Behind a glue valve sits a small air slide. We need the plate between the slide's moving table and the valve's holder, and it is the joint that users open for cleaning.

Datum: centre line of the table's front face; x right, y back, z up.

- The table is 19 wide and runs from z -16.5 to 71.5. It has M4 threads, 6.5 deep, at x ±5.5 and z 40.5, 52 and 64.
- The holder sits in front, z -15 to 24, up to 44 wide. Its M3 threads face back at x ±16, z -9 and 17.
- The valve's own two M4 cap screws sit in the holder at x 0, z 1 and 17, heads to the rear. A key must reach them once the plate is off the table.

After cleaning, the needle must return upright. A crash pushes up with 31 N, 57 mm ahead of the table. Keep it light. 300 a year.

Users should undo as little as possible, so only two M4 screws hold the plate to the table, in its lowest row of threads. A groove 19.1 mm wide and 1 mm deep in the rear face straddles the table and brings the needle back upright.

The plate is milled from aluminium 6061-T6, 44 mm wide and 61.5 mm high, with 8 mm of metal ahead of the table. The M4 heads sink 4 mm and leave 4 mm under them.

Four M3 screws hold the holder from behind. Their heads lie outside the table's width, so they clear it. Two 7.5 mm holes at x 0 pass the valve's own screws and key.

The crash turns the plate about its top edge, 7 mm above the M4 screws: 31 x 57 / 7 = 252 N on the pair. A normally tightened M4 holds far more. The upper corners are bevelled by 6 mm.

The model, in CadQuery:

```python
"""Table plate."""

import cadquery as cq

SIDES = (-1, 1)
CLEARANCE = {3: 3.4, 4: 4.5, 5: 5.5, 6: 6.6}
COUNTERBORE = {3: (6.2, 3.2), 4: (7.5, 4.2), 5: (9.5, 5.2)}
LEAD_IN = 0.4

BAR_PLAY = 0.1
TABLE_W = 19
TABLE_HOLE_PITCH = 11
TABLE_ROWS = (40.5, 52, 64)
TABLE_PLATE_W = 44
TABLE_PLATE_T = 8
TABLE_PLATE_Z = (-14, 47.5)
TABLE_PLATE_BEVEL = 6
TABLE_GROOVE = 1
HOLDER_SCREWS, VALVE_SCREWS = [(side * 16, z) for z in (-9, 17) for side in SIDES], (1, 17)

height = TABLE_PLATE_Z[1] - TABLE_PLATE_Z[0]
front = cq.Workplane("XZ", origin=(0, -TABLE_PLATE_T, 0))
rear = cq.Workplane("ZX", origin=(0, TABLE_GROOVE, 0))  # local x is along z

plate = (
    cq.Workplane("XY")
    .box(TABLE_PLATE_W, TABLE_PLATE_T + TABLE_GROOVE, height, centered=(True, False, False))
    .translate((0, -TABLE_PLATE_T, TABLE_PLATE_Z[0]))
    .edges("|Y and >Z")
    .chamfer(TABLE_PLATE_BEVEL)
)

groove = (
    cq.Workplane("XY")
    .box(TABLE_W + BAR_PLAY, TABLE_GROOVE, height, centered=(True, False, False))
    .translate((0, 0, TABLE_PLATE_Z[0]))
)
plate = plate.cut(groove)

# over the M4 threads of the air slide's table
plate = (
    plate.copyWorkplane(front)
    .pushPoints([(side * TABLE_HOLE_PITCH / 2, TABLE_ROWS[0]) for side in SIDES])
    .cboreHole(CLEARANCE[4], COUNTERBORE[4][0], 4)
    .faces("<Y")
    .edges("%CIRCLE")
    .chamfer(LEAD_IN)
)

# passes the valve's screws
plate = (
    plate.copyWorkplane(front)
    .pushPoints([(0, z) for z in VALVE_SCREWS])
    .hole(COUNTERBORE[4][0])
)

plate = (
    plate.copyWorkplane(rear)
    .pushPoints([(z, x) for x, z in HOLDER_SCREWS])
    .cboreHole(CLEARANCE[3], *COUNTERBORE[3])
    .faces(">Y")
    .edges("%CIRCLE")
    .chamfer(LEAD_IN)
)

result = plate
```
